Cables, hoses and wires run along the middle of a cab floor, from ahead of the firewall to the engine bay. This cover protects them from boots and mud.

- Datum: the floor's top face, centre line, x forward from the rear axle.
- The bundle is about 30 mm across, centred 33 mm above the floor.
- Rear: a seat riser panel with its front face at x 912. Its cable opening is 120 wide and 63 high.
- Front: it passes through a cut-out in the firewall, at x 1,541 on the floor and leaning forward 16 degrees. Half-widths are 126 from the floor to 8 up the sheet, then 106 at 8, 90 at 90 and 78 at 175, where it ends.
- Floor: six 5 mm pilot holes for 6.3 mm tapping screws, at x 1,000, 1,200 and 1,490, 110 either side of the centre line.
- Load: a boot on its side or top.
- Wet, muddy, hosed out; 2,000 a year.

A long cover with open ends and no undercuts can be vacuum formed in one pull. It is HDPE, about 3 mm thick once formed, which takes kicks and hosing without cracking, then sawn square at both ends and drilled. The sheet must start thicker: at the seat end the section is about 684 mm round on a width of 244, a stretch of 2.8 times, so 8 mm sheet leaves 2.9 mm on average, and 3 mm sheet only 1.1.

The section follows the firewall's cut-out: 192 mm wide at the floor, a step in at 73 mm up, then a narrower upper part 160 mm wide at its base. The top slopes at 6.5 degrees, from 242 mm above the floor at the seat down to about 165 mm at the firewall. The sides lean in 3 degrees for release, and 12 mm radii keep the sheet from thinning further at the corners. The step also stiffens the sides.

The lower part's rounded shoulders clear the firewall's cut-out by 2.3 mm a side. At 196 mm wide they would clear it by only 0.3 mm. Formed HDPE varies by more than that, so some covers would jam or chafe on the sheet's edge.

It runs from x 913, just clear of the seat riser, to x 1,600, through the firewall. A flat flange reaches 122 mm either side. Six screws hold it in 7.5 mm holes, 110 mm off centre, where their heads clear the walls.

The part in OpenSCAD (millimetres):

```openscad
// Tunnel. z is up from the ground, with the floor's top face at 432; x and y are the brief's.

$fn = 96;

CLEAR = 7.5;
SKIN = 3; // plastic panels
SILL_Z = 414;
FLOOR_Z = SILL_Z + 18;
SEAT_X = 893;
TUNNEL_SCREWS = [for (x = [1000, 1200, 1490], y = [110, -110]) [x, y]];
TUNNEL_TRIM = [SEAT_X + 17 + SKIN, -122, 1600, 122];
DRAFT = 0.055; // the sides lean in by this much per mm of height
EPS = 0.01;

base_z = FLOOR_Z - 20;

// A ridge with leaning sides and a sloped top, set in by a wall, with round edges.
module faceted(half, top, angle, floor_z, r, wall = 0) {
    x0 = 850;
    x1 = 1650;

    function side_y(z, inset) = half - DRAFT * (z - FLOOR_Z) - inset * norm([1, DRAFT]);
    function top_z(x, inset) = top[1] - (x - top[0]) * tan(angle) - inset / cos(angle);

    foot = side_y(floor_z, wall);

    hull() {
        translate([x0, -foot, floor_z - EPS])
            cube([x1 - x0, 2 * foot, EPS]);

        // the round edges run between balls beyond the trimmed ends
        for (x = [x0, x1], side = [-1, 1]) {
            z = top_z(x, r);
            translate([x, side * side_y(z, r), z])
                sphere(r = r - wall);
        }
    }
}

module ridges(wall) {
    faceted(96, [0, 505], 0, base_z, 12, wall); // at 96 the shoulders clear the firewall by 2.3
    faceted(84, [1564, 600], 6.5, base_z, 12, wall);
}

module tunnel_body() {
    translate([1250 - 1100 / 2, -600 / 2, base_z])
        cube([1100, 600, 20 + SKIN]);
    ridges(0);
}

module trim() {
    x0 = TUNNEL_TRIM[0];
    y0 = TUNNEL_TRIM[1];
    x1 = TUNNEL_TRIM[2];
    y1 = TUNNEL_TRIM[3];
    translate([x0, y0, FLOOR_Z])
        cube([x1 - x0, y1 - y0, 600]);
}

module screw_holes() {
    for (p = TUNNEL_SCREWS)
        translate([p[0], p[1], FLOOR_Z + SKIN - 8])
            cylinder(d = CLEAR, h = 12);
}

module tunnel() {
    difference() {
        intersection() {
            tunnel_body();
            trim();
        }
        ridges(SKIN);
        screw_holes();
    }
}

tunnel();
```
